The moving end of a delta robot: three pairs of rods hold it level, and a turning tool flange hangs in its middle. Datum: the tool axis, at the height of the rod axles.

- Three level axles, 128 mm out and 120° apart, each in two flanged bushes, 18 mm outside; 100 mm between the flanges' undersides.
- Tool bearing 170 x 186 x 8 mm, top face 6 mm below datum, put in from below.
- Retainer under it: 185.9 mm collar; 209 mm rim, whose top lies 13.15 mm below the bearing; nine M4 screws on a 197 mm circle, the first at 20°.
- A 175 mm ring turns with the tool just above the bearing.
- Hose clip on the third axle's boss, 105 mm out: M4 screws at ±20 mm, 3 mm pegs at ±11 mm.
- Load: 12 kg payload; up to 2.6 kN at either end of an axle.
- It is accelerated at every pick. 100 a year.

Every gram here is accelerated at each pick, so the platform is a 6061-T6 ring with three bosses and no floor. It is milled from one block, which lets the bearing seat and the three axle bores be cut true to each other.

The bearing sets the ring. A 182 mm bore from above clears the turning 175 mm ring and leaves a 2 mm shoulder, against which the retainer presses the outer race. The seat below is bored to 186.03 mm. The underside lies 13 mm below the bearing, so the retainer meets the race 0.15 mm before its rim closes.

At 212 mm outside, the wall is 13 mm thick. The retainer's M4 threads stand in it with 3.5 mm of metal inside them and 5.5 mm outside.

The bosses are 30 mm high, which leaves 6 mm above and below each bush. They run into the ring with 16 mm radii. Their outer faces are half round and bow outward toward the middle, with about 7 mm of metal outside the bush at the ends.

CAD program (build123d, mm):

```python
"""Platform."""

import math
from build123d import *

LEG_ANGLES = (0, 120, 240)
PLATFORM_R = 128
LEAD = 0.5  # lead-in chamfer of seats and spigots
FIT = 0.03  # play of the bearing in its seat, added to the seat's bore
CORE = {4: 3.3, 5: 4.2, 6: 5, 8: 6.8, 10: 8.5, 12: 10.2, 16: 14}
DRILL_POINT = 140


def polar(r, angle):
    return r * math.cos(math.radians(angle)), r * math.sin(math.radians(angle))


def circle_of(r, count, start=0):
    return [polar(r, start + k * 360 / count) for k in range(count)]


BOSS_R, BOSS_L = 15, 100
AXLE_BUSH = (16, 18, 12, 24)  # bore, outside, length, flange
BUSH_FLANGE_T = 1
BUSH_LEAD = BUSH_FLANGE_T  # chamfer of each seat under the flange, which clears the bush's bend
RING_D, RING_BORE, RING_FOOT, RING_BLEND = 212, 182, -27, 16
NOSE_OUT, NOSE_BOW = 20.5, 300  # beyond the axle; radius in plan
RING_CLIPS, RING_PEGS = [(105, 20), (105, -20)], [(105, 11), (105, -11)]  # on the third boss
RING_CLIP_TAP, RING_CLIP_DRILL, RING_PEG_D, RING_PEG_L = 8, 10.5, 3, 5
BEARING_D = 186
BEARING_TOP = -6
BEARING_SEAT = BEARING_D + FIT
RETAINER_SCREWS = circle_of(98.5, 9, 20)
RETAINER_TAP, RETAINER_DRILL = 10, 12.5


def section(*points):
    """A half section (radius, height), to be revolved about Z."""
    return Face(Wire.make_polygon([(r, 0, z) for r, z in points]))


def at(origin, z, x=None):
    return Location(Plane(origin, x_dir=x, z_dir=z))


def point_of(d):
    return d / 2 / math.tan(math.radians(DRILL_POINT / 2))


class Bore(BasePartObject):
    """A hole from z = 0 downward, with a lead-in at either mouth, or a drill's point."""

    def __init__(self, d, depth, lead=0.0, far_lead=0.0, point=False):
        r = d / 2
        mouth = [(r + lead, 0), (r, -lead)] if lead else [(r, 0)]
        foot = [(r, far_lead - depth), (r + far_lead, -depth)] if far_lead else [(r, -depth)]
        cutter = section((0, 0), *mouth, *foot, (0, -depth - point * point_of(d)))
        super().__init__(Solid.revolve(cutter, 360, Axis.Z), mode=Mode.SUBTRACT)


class Tapped(BasePartObject):
    """A blind tapped hole from z = 0 downward, drilled deeper than its thread."""

    def __init__(self, d, depth, drilled):
        r, core = d / 2, CORE[d] / 2
        cutter = section((0, 0), (r, 0), (r, -depth), (core, -depth), (core, -drilled), (0, -drilled - point_of(CORE[d])))
        super().__init__(Solid.revolve(cutter, 360, Axis.Z), mode=Mode.SUBTRACT)


def on(z, points):
    """Hole places on a face that looks up."""
    return Locations(*[(x, y, z) for x, y in points])


def under(z, points):
    """Hole places on a face that looks down."""
    return Locations(*[at((x, y, z), (0, 0, -1)) for x, y in points])


def round_corners(sketch, corners):
    for point, radius in corners:
        fillet(sketch.vertices().sort_by_distance((*point, 0))[0], radius)


def round_legs(points, angles=LEG_ANGLES):
    """Points of the first leg, repeated on the others."""
    return [tuple(Vector(x, y).rotate(Axis.Z, a))[:2] for a in angles for x, y in points]


DOWN = (Align.CENTER, Align.CENTER, Align.MAX)


def make_nose():
    """The outer side of a boss: half round, and bowed out toward its middle."""
    with BuildPart() as nose:
        with BuildSketch(Plane.XZ):
            with Locations((NOSE_OUT - BOSS_R, 0)):
                Circle(BOSS_R)
                Rectangle(2 * BOSS_R, 2 * BOSS_R, align=(Align.MAX, Align.CENTER))
        revolve(axis=Axis((NOSE_OUT - NOSE_BOW, 0, 0), (0, 0, 1)))
        Box(BOSS_L, BOSS_L, BOSS_L, align=(Align.MIN, Align.CENTER, Align.CENTER), mode=Mode.INTERSECT)
    return nose.part


nose, root = make_nose(), math.sqrt(RING_D**2 - BOSS_L**2) / 2
with BuildPart() as platform:
    with BuildSketch() as plan:
        Circle(RING_D / 2)
        with PolarLocations(PLATFORM_R / 2, len(LEG_ANGLES)):
            Rectangle(PLATFORM_R, BOSS_L)
        round_corners(plan, [(p, RING_BLEND) for p in round_legs([(root, BOSS_L / 2), (root, -BOSS_L / 2)])])
    extrude(amount=BOSS_R, both=True)
    Cylinder(RING_D / 2, -RING_FOOT, align=DOWN)
    with PolarLocations(PLATFORM_R, len(LEG_ANGLES)):
        add(nose)
    with on(BOSS_R, [(0, 0)]):
        Bore(RING_BORE, BOSS_R - RING_FOOT, LEAD)
    with under(RING_FOOT, [(0, 0)]):
        Bore(BEARING_SEAT, BEARING_TOP - RING_FOOT, LEAD)
    with under(RING_FOOT, RETAINER_SCREWS):
        Tapped(4, RETAINER_TAP, RETAINER_DRILL)
    with on(BOSS_R, round_legs(RING_CLIPS, LEG_ANGLES[2:])):
        Tapped(4, RING_CLIP_TAP, RING_CLIP_DRILL)
    with on(BOSS_R, round_legs(RING_PEGS, LEG_ANGLES[2:])):
        Bore(RING_PEG_D, RING_PEG_L, point=True)
    with Locations(*[Rot(0, 0, a) * at((PLATFORM_R, BOSS_L / 2, 0), (0, 1, 0)) for a in LEG_ANGLES]):
        Bore(AXLE_BUSH[1], BOSS_L, BUSH_LEAD, BUSH_LEAD)

result = platform.part
```
